- Carries the right-hand rim of 25 wafers, 300 across and 0.775 thick, and stops them at the rear.
- Datum: wafers' axis, x to the right, y rearwards. Wafer undersides lie at heights 44 to 284, pitch 10.
- Shelf tips stay at least 125 from the middle plane; slot bottoms lie 150.5 to 151.75 from it.
- Only a wafer's edge may be touched. Wafers slide in from the front and are lifted off by a robot.
- A spring pushes each wafer rearwards with about 2 N, or 8 N if it is alone. An opposite support shares this.
- Plates 3 thick close both ends, with faces at heights 35 and 292. They have 4.4 holes at (155.5, −20) and (146, 95), and can be slotted to locate the rear.
- Side room ends at x 165.
- Charge must drain to the plates; no metal or grease. Washed, dried at 60 °C. 50,000 a year.

Wafers rub here and charge must leave, so the material is static-dissipative PEEK. It is injection moulded and drawn sideways, which suits shelves that taper from 3.2 at the post to 1.5 at the innermost tip, 125.2 from the middle.

Each shelf has two ridges, which stand 0.6 to 0.7 above it under the wafer's edge and are tilted by 0.6°, so that only the wafer's edge lies on them. At the rear a flat face stands 150.2 from the axis. It leaves a centred wafer 0.2 of play and, with its opposite, centres the wafer when pushed. A rib behind it takes that push to the rear screw boss.

The rear column runs on by 3 at both ends and plugs into the plates. Bosses 8.5 across are tapped M4, 9.5 deep, for PEEK screws, so no metal enters. Pitch depends on the filled grade's shrinkage and has to be checked on first shots.

CAD program (build123d, mm):

```python
"""Right wafer support."""

from functools import cache
from math import sqrt
from build123d import *

FIT_DRAFT = 0.6
PLATE = 3
BOSS = 8.5
PEEK_SCREW = 4
TAP_DEPTH = 9.5
TAP_DRILL = 3.3
DRILL_DEPTH = 11.5
WAFER_R = 150
SLOTS = 25
PITCH = 10
FIRST_SLOT = 44
SLOT_X, POST_X, POST_FRONT, POST_BACK = 151.5, 155.5, -42, 2
BACK_CURVE = [(POST_X, POST_BACK), (149.5, 40), (129, 84)]
SHELF_EDGE = [(125.2, 83), (137.5, 22), (142.5, -41)]
SHELF_SECTION = [(124, -1), (156, -0.4), (156, -3.6), (124, -2.4)]  # x, and z from the wafer's underside
BACKSTOP, CONTACTS_Y = (137.7, 63), (-37, 57)
BACK_RIB = [BACK_CURVE[-1], (130.5, 80), (146, 92.8), (146, 97.2)]  # stands in line with the wafers' push on the backstop
SUPPORT_Z0, SUPPORT_Z1, SUPPORT_BOSSES = 35, 292, [(POST_X, -20), (146, 95)]
SIDE_END = 95
SLOT_Z = [FIRST_SLOT + k * PITCH for k in range(SLOTS)]
FLIP = Rot(X=180)
CUT = Mode.SUBTRACT
KEEP = Mode.INTERSECT


def rect(width, height, radius=0):
    with BuildSketch() as sketch:
        RectangleRounded(width, height, radius) if radius else Rectangle(width, height)
    return sketch.sketch


def prism(outline, z0, z1):
    return Solid.extrude(Pos(Z=z0) * outline.face(), (0, 0, z1 - z0))


def section(plane, length, *points):
    """A bar of that section, centred on the plane."""
    with BuildPart() as bar:
        with BuildSketch(plane):
            Polygon(*points, align=None)
        extrude(amount=length / 2, both=True)
    return bar.part


def turned(*points):
    """A solid of revolution through (r, z) points."""
    with BuildPart() as body:
        with BuildSketch(Plane.XZ):
            Polygon(*points, align=None)
        revolve(axis=Axis.Z)
    return body.part


def tapped_hole():
    """The M4 thread for a PEEK screw, from z = 0 upward."""
    r, drill = PEEK_SCREW / 2, TAP_DRILL / 2
    return turned((0, 0), (r, 0), (r, TAP_DEPTH), (drill, TAP_DEPTH), (drill, DRILL_DEPTH), (0, DRILL_DEPTH + 1))


@cache
def shelf_plan():
    with BuildSketch() as plan:
        with BuildLine():
            Polyline(SHELF_EDGE[-1], (POST_X, POST_FRONT), BACK_CURVE[0])
            ThreePointArc(*BACK_CURVE)
            Line(BACK_CURVE[-1], SHELF_EDGE[0])
            ThreePointArc(*SHELF_EDGE)
        make_face()
    return plan.sketch


@cache
def backstop_plan():
    """The rear column: its flat face touches the wafers' edges."""
    with BuildSketch() as plan:
        Polygon(SHELF_EDGE[0], BACKSTOP, (POST_X, BACKSTOP[1] - 2), (POST_X, SIDE_END), (SHELF_EDGE[0][0], SIDE_END), align=None)
        add(shelf_plan(), mode=KEEP)
    return plan.sketch


def support_ends():
    """The right support's screw bosses; z runs into the hole."""
    return [Pos(*at) * end for at in SUPPORT_BOSSES for end in (Pos(Z=SUPPORT_Z0), Pos(Z=SUPPORT_Z1) * FLIP)]


@cache
def make_support_right():
    with BuildPart() as shelf:
        add(section(Plane.XZ, 200, *SHELF_SECTION))
        with Locations(*[Pos(sqrt(WAFER_R**2 - y**2), y) * Rot(Y=-FIT_DRAFT) for y in CONTACTS_Y]):  # only the wafer's edge lies on these ridges
            add(section(Plane.YZ, 32, (-2.2, -1.5), (2.2, -1.5), (0.7, 0), (-0.7, 0)))
        add(prism(shelf_plan(), -5, 1), mode=KEEP)
    with BuildSketch() as post:
        Polygon((POST_X, POST_FRONT), (POST_X, POST_BACK), (SLOT_X, POST_BACK - 0.15), (SLOT_X, POST_FRONT + 0.15), align=None)
    with BuildSketch() as rib:
        Polygon(*BACK_RIB, align=None)
    with BuildSketch() as gusset:  # fills the corner between the rib and its boss
        with Locations(SUPPORT_BOSSES[1]):
            Polygon((0, 0), (-4, -4.4), (0, -BOSS / 2), align=None)
    with BuildSketch() as band:
        add(shelf_plan())
        add(Pos(-PLATE, 0) * shelf_plan(), mode=CUT)
        add(Pos(POST_X, (POST_BACK + BACKSTOP[1]) / 2) * rect(60, BACKSTOP[1] - POST_BACK + 4), mode=KEEP)
    with BuildPart() as support:
        add([prism(plan.sketch, SUPPORT_Z0, SUPPORT_Z1) for plan in (post, rib)])
        add(prism(backstop_plan(), SUPPORT_Z0 - PLATE, SUPPORT_Z1 + PLATE))  # its ends plug into base and top
        add([prism(band.sketch, SUPPORT_Z0, SLOT_Z[0] - 2), prism(band.sketch, SLOT_Z[-1] + 3, SUPPORT_Z1)])
        with Locations(*[(0, 0, z) for z in SLOT_Z]):
            add(shelf.part)
        add([prism(gusset.sketch, z, z + DRILL_DEPTH + 2) for z in (SUPPORT_Z0, SUPPORT_Z1 - DRILL_DEPTH - 2)])
        with Locations(*support_ends()):
            add(turned((0, 0), (BOSS / 2, 0), (BOSS / 2, DRILL_DEPTH + 2), (0, DRILL_DEPTH + 3.5)))
            add(tapped_hole(), mode=CUT)
    return support.part


result = make_support_right()
```
